This part pushes a crawler's idler forward to tighten the track, and it is set with spanners.

Its tip presses in a round seat in the idler's yoke, 20.5 mm across and 10 mm deep. Measure from the seat's floor. A fixed lug, 15 mm thick with a 22 mm hole, stands at 86 to 101 mm in running. An M20 nut, 18 mm high, and a 3 mm washer bear on each face of the lug: the front nut sets the tension, the rear one locks it. To take the track off, the yoke moves 55 mm toward the lug. A worn track needs some 10 mm the other way.

The thrust reaches 8 kN. The yoke slides with a little play and tilts slightly, and the part must not take bending from that. It must be held while the nuts turn. Outdoors, muddy; 600 a year.

To stay free of bending, the rod must not be fixed to the yoke. Its nose is 15 mm across in a 20.5 mm seat and ends in a dome of 40 mm radius, so it can float and tilt and only pushes. The softer seat will bed to the dome in use.

The rest is threaded M20. At 8 kN the 15 mm nose, the thinnest section, sees 45 MPa, so strength isn't the issue; I use 42CrMo4 bar, as sold at 30 HRC, for a thread and nose that stand knocks and grit.

The length is 145 mm. The thread starts 12 mm from the tip, so the front nut can run right up to the yoke when the track comes off. At the tail, two flats 16 mm apart and 10 long take a spanner. Between them and the lock nut 13 mm of thread is left for a worn track.

The part in OpenSCAD (millimetres):

```openscad
// Tension rod. Up from the tip of its domed nose.

$fn = 96;

SIDES = [-1, 1];
ROD_D = 20;
ROD_L = 145;
ROD_FLATS = 16;
ROD_FLATS_L = 10;
ROD_NOSE_D = 15;
ROD_NOSE_L = 12;
ROD_DOME_R = 40;

nose = ROD_NOSE_D / 2;
major = ROD_D / 2;

module rod_profile() {
    steps = 12;
    dome_angle = asin(nose / ROD_DOME_R);
    dome = [for (i = [0 : steps])
        let (a = dome_angle * i / steps)
        [ROD_DOME_R * sin(a), ROD_DOME_R * (1 - cos(a))]];

    polygon(concat(dome, [
        [nose, ROD_NOSE_L],
        [major, ROD_NOSE_L],
        [major, ROD_L - 2],
        [major - 2, ROD_L],
        [0, ROD_L]
    ]));
}

difference() {
    rotate_extrude() rod_profile();
    for (side = SIDES)
        translate([side * (ROD_FLATS + ROD_D) / 2, 0, ROD_L])
            cube([ROD_D, ROD_D, 2 * ROD_FLATS_L], center = true);
}
```
